A touch display is to sit on the flat floor of a recess in a 4 mm ABS panel. People press it with a thumb, and the soft panel should not give under its corners. Put something stiff between the two that also frames the display neatly.

From the display's centre: its housing is 240 mm wide and 150 mm high. M4 threads, 8 mm deep, are at (±100, ±55). M4 x 12 screws come from behind through the panel. A round plug of 18 mm sticks out 14 mm at the centre. The nearest control beside it begins 164 mm from the centre.

It is outdoors, in rain and sun, and in full view. 300 a year.

A flat plate answers both wishes. It is 5052 aluminium, 2 mm thick, laser cut and painted, so there is no tool to pay for and nothing to rust in view.

The screws limit the thickness. Of their 12 mm, the panel takes 4 and the plate 2, which leaves 6 mm in the display's 8 mm threads. The plate is clamped between panel and display and needs no fixings of its own.

At 265 x 176 mm it shows an even border of about 13 mm round the housing and spreads a thumb's push over more of the panel than the housing would. It stops more than 30 mm short of the nearest control.

Four 4.5 mm holes match the threads, and a 22.5 mm hole in the middle passes the 18 mm plug. The outer corners have a 6 mm radius.

The part in CadQuery (millimetres):

```python
"""Display plate."""

import cadquery as cq

SIDES = (1, -1)
CLEAR = {3: 3.4, 4: 4.5, 5: 5.5, 6: 6.6, 8: 9, 10: 11}


def grid(x, y, about=(0, 0)):
    """Four points at plus and minus x and y."""
    return [(about[0] + i * x, about[1] + j * y) for j in SIDES for i in SIDES]


DISPLAY_PLATE = (265, 176, 2)
DISPLAY_SCREWS = grid(100, 55)
PANEL_HOLE = 22.5

result = (
    cq.Workplane("XY")
    .box(*DISPLAY_PLATE, centered=(True, True, False))
    .edges("|Z")
    .fillet(6)
    .cut(cq.Workplane("XY").circle(PANEL_HOLE / 2).extrude(DISPLAY_PLATE[2]))
    .cut(
        cq.Workplane("XY")
        .pushPoints(DISPLAY_SCREWS)
        .circle(CLEAR[4] / 2)
        .extrude(DISPLAY_PLATE[2])
    )
)
```
